The upper run of a crawler's rubber track sags between its end wheels and needs something to rest on.
- Support below: a flat steel plate, 5 thick and 255 long, with three 5.5 mm screw holes on its centre line, 35, 127 and 220 from its rear end. Its underside is open to a screwdriver before the track's tensioner and the wheels go in.
- The track's inner face runs 20 mm above that plate, at up to 12 m/min in both directions.
- Down the track's middle are drive holes 32 long at 60 pitch, so only the 28 mm lands between them can bear.
- Paired guide lugs hang 13 mm down from the track, 18 mm apart. They run astride the end wheels' rims, which are 15 thick.
- Load: about 21 N of track, plus sludge.
- Water, oil and grit; no lubrication.
- Replaceable when worn.
- Quantity: 80 a year.

With only 21 N of track to carry, a plain sliding block does the job and a roller would just add bearings to seal. HDPE slides on wet rubber without grease and doesn't rust.

I saw it from bar, 12 wide and 20 high. That fills the height to the track and leaves 3 mm each side between the guide lugs. The track can wander 1.5 mm either way on its end wheels, so at 16 wide, with only 1 mm each side, a lug could strike the strip's square end by 0.5 mm. The strip is 245 long at the foot. Both ends are cut at 40 degrees from upright, so a land that has sagged rides up the slope instead of catching a corner, whichever way the track runs. The flat top is still 211 long, which always has at least three lands on it.

Screws come from below, so no metal faces the track. The price is that the track, the wheels and the tensioner must come out before a worn strip can be changed. Three blind holes, 3.7 mm across and 14 deep, take tapping screws. About 5 mm of plastic remains above the drill's point as wear depth.

The part in FreeCAD (millimetres):

```python
"""Slide strip. x runs forward from the driving sprocket's axis, with the plate's rear end at x = 135; z runs up from the plate's top."""

import math
import FreeCAD as App
import Part
from FreeCAD import Vector

STRIP_W, STRIP_H, STRIP_X, STRIP_RAMP, STRIP_SCREW_X, STRIP_PILOT = 12, 20, (140, 385), 40, (170, 262, 355), (3.7, 14)  # the width clears the guide lugs as the track wanders


def drilled(diameter, depth, angle=118):
    """The room that a drill leaves, down -z from the origin."""
    down = Vector(0, 0, -1)
    tip = diameter / 2 / math.tan(math.radians(angle / 2))
    bore = Part.makeCylinder(diameter / 2, depth, Vector(0, 0, 0), down)
    return bore.fuse(Part.makeCone(diameter / 2, 0, tip, Vector(0, 0, -depth), down))


UNDER = App.Rotation(Vector(1, 0, 0), 180)

ramp = STRIP_H * math.tan(math.radians(STRIP_RAMP))
corners = [(STRIP_X[0], 0), (STRIP_X[1], 0), (STRIP_X[1] - ramp, STRIP_H), (STRIP_X[0] + ramp, STRIP_H)]
points = [Vector(x, -STRIP_W / 2, z) for x, z in corners]
strip = Part.Face(Part.makePolygon(points + points[:1])).extrude(Vector(0, STRIP_W, 0))
for x in STRIP_SCREW_X:
    strip = strip.cut(drilled(*STRIP_PILOT).transformed(App.Placement(Vector(x, 0, 0), UNDER).toMatrix()))

result = strip.removeSplitter()
Part.show(result)
```
